This block carries one suspension arm's pivot in the side of a rover's frame. Datum: the pivot axis, at the middle of the rails' 20 mm width.

- Rails run above and below, their facing sides 41.5 mm from the axis. Four 20 mm corner brackets join block to rails. Their rail holes are 62 mm fore and aft of the axis, and each bracket's holes are 11 mm from its corner. M5 screws.
- Two 15 x 28 x 7 bearings with a 7 mm ring between them; the outermost face is 13 mm outboard.
- A cover plate lies on the outboard face, 10 mm out, with a recess 36.5 mm across and 3 deep. Its two M3 screws are 23 mm fore and aft, 4 below the axis.
- An 18 mm washer reaches the inner bearing from inboard.

A knock brings 15.5 N m of tilt and 60 N along the axis. Indoors; ten a year.

The bearings need a 21 mm stack, but the rails are only 20 wide. A boss 36 mm across and 3 high makes up the depth and leaves a 2 mm lip at the inboard end, which takes the 60 N inward. The lip is relieved to 24 mm so that it touches only the outer ring, and its 19 mm hole passes the washer.

The tilt puts 15.5 N m / 14 mm = 1,100 N on each bearing, or 5.6 MPa on its 28 x 7 mm seat, which PETG bears. I print the 102 x 20 x 83 mm block lying down, boss up, then mill the seat in one pass, so both bearings line up. It is cut 0.09 mm under the bearings for a press fit.

Screws in printed plastic wear out, so the four M5 and two M3 threads are brass inserts melted into blind holes.

CAD program (build123d, mm):

```python
"""Side block."""

from collections import namedtuple
from functools import cache
from build123d import *

X, Y, Z = Vector(1, 0, 0), Vector(0, 1, 0), Vector(0, 0, 1)
RAIL = 20
FRAME_W = 260
FRAME_H = 123
RAIL_Z = (FRAME_H - RAIL) / 2
IN_Z = RAIL_Z - RAIL / 2
BRACKET_HOLE = 11
BLOCK_L = 102
COVER_SCREWS = [(-23, -4), (23, -4)]
HUB = Vector(0, 148, 0)
INSERT_HOLE = {3: 3.98, 4: 5.6, 5: 6.4}  # heat-set inserts by thread
HUB_W = 24
Bearing = namedtuple("Bearing", "bore outside width ring")
ROCKER_BEARING = Bearing(15, 28, 7, 19.2)  # 6902
SEAT_PRESS = 0.09
SHOULDER = 4
Axle = namedtuple("Axle", "bearing stack collar gap seat")
BLOCK_LIP, BLOCK_BOSS_D, BLOCK_BOSS, BLOCK_HOLE = 2, 36, 3, 19
ROCKER_AXLE = Axle(ROCKER_BEARING, RAIL - BLOCK_LIP + BLOCK_BOSS, 18, HUB.Y - HUB_W / 2 - FRAME_W / 2 - BLOCK_BOSS, 20)


def facing(origin, z=Z, x=None):
    return Plane(origin=tuple(origin), x_dir=x and tuple(x), z_dir=tuple(z))


def across(y):
    """The plane at y with rover x and z as its own x and y; it faces -y."""
    return Plane.XZ.offset(-y)


def round_bar(plane, d, length, mode=Mode.ADD):
    with BuildSketch(plane) as outline:
        Circle(d / 2)
    extrude(outline.sketch, amount=length, dir=plane.z_dir, mode=mode)


def bore(plane, d, depth, lead=0.0):
    """A hole that enters at the plane and runs along its z, with a lead-in chamfer."""
    round_bar(plane, d, depth, Mode.SUBTRACT)
    if lead:
        add(Solid.make_cone(d / 2 + lead, d / 2, lead, plane), mode=Mode.SUBTRACT)


def insert_hole(plane, d, length, spare=2.0):
    """For a heat-set insert of thread d, with room under it for the melt."""
    bore(plane, INSERT_HOLE[d], length + spare, 0.3)


def seat(plane, d, depth):
    """A press fit for a bearing or an axle of diameter d."""
    bore(plane, d - SEAT_PRESS, depth, 0.5)


BLOCK_INSERTS = [facing((u * BLOCK_L / 2, 0, w * (IN_Z - BRACKET_HOLE)), -u * X) for u in (-1, 1) for w in (-1, 1)]


@cache
def make_side_block():
    with BuildPart() as part:
        Box(BLOCK_L, RAIL, 2 * IN_Z)
        chamfer(part.edges().filter_by(Axis.Z), 0.5)
        mouth = across(RAIL / 2 + BLOCK_BOSS)
        round_bar(mouth, BLOCK_BOSS_D, BLOCK_BOSS)
        seat(mouth, ROCKER_BEARING.outside, ROCKER_AXLE.stack)
        bore(mouth, ROCKER_BEARING.outside - SHOULDER, ROCKER_AXLE.stack + 0.6)
        bore(mouth, BLOCK_HOLE, RAIL + BLOCK_BOSS)
        for plane in BLOCK_INSERTS:
            insert_hole(plane, 5, 8)
        for x, z in COVER_SCREWS:
            insert_hole(facing((x, RAIL / 2, z), -Y), 3, 6)
    return part.part


result = make_side_block()
```
